- Closes a plastic belt clamp from below, and tells a fixed optical switch that the moving beam has come home.
- Datum: centre of the clamp's lower face, y along the travel.
- Clamp face: 17 mm in x, 34 mm in y, with belt slots open along its whole length. Two M3 countersunk screws at y = ±13 go up through the clamp.
- Switch: its beam of light is vertical, at x = 13.5, and must be cut when the part's centre is 17 mm away in y. Its slot is 6 mm high, from 2 mm above the clamp face to 4 mm below it, and closed at x = 18.
- A rod end passes 8.5 mm below the clamp face, and a deck lies 7 mm below it.
- Yearly need: 500.

One flat plate can do both jobs if it is wider than the clamp. I make it 33 × 34 mm, laser-cut from 3 mm aluminium, which is opaque and stiff enough to keep the belt in.

In y it matches the clamp, so its end lies 17 mm from the centre and cuts the light just where asked. In x it reaches 16.5 mm: 3 mm past the beam of light, and 1.5 mm short of the slot's closed end. The 2 mm corner radius starts outside the beam, so a straight edge does the switching. At 3 mm thick it runs through the slot with 2 mm free above and 1 mm below.

The screw heads are countersunk 1.7 mm deep from below, so nothing hangs into the 4 mm left over the deck. The plate is the same on both sides of its middle, so it fits either way round as long as the countersinks face down. Tumbling takes off the burrs.

CAD program (CadQuery, mm):

```python
"""Belt keeper. The origin is the centre of its lower face, so the clamp's face lies at z = 3."""

import cadquery as cq

HANGER_SCREW_AT = 13
HANGER_L = 34
KEEPER_W, KEEPER_T, KEEPER_CORNER = 33, 3, 2  # shuts the bridge's belt clamp from below, and is the flag of its home switch
CLEAR = {3: 3.4, 4: 4.5}  # clearance holes
SINK_D = {3: 6.8, 4: 8.4}  # countersinks for ISO 10642 M3 and for 4 mm wood screws
HANGER_SPOTS = [(0, -HANGER_SCREW_AT), (0, HANGER_SCREW_AT)]

keeper = (
    cq.Workplane("XY")
    .box(KEEPER_W, HANGER_L, KEEPER_T, centered=(True, True, False))
    .edges("|Z")
    .fillet(KEEPER_CORNER)
    .faces("<Z")
    .workplane(origin=(0, 0, 0))
    .pushPoints(HANGER_SPOTS)
    .cskHole(CLEAR[3], SINK_D[3], 90)
)

result = keeper
```
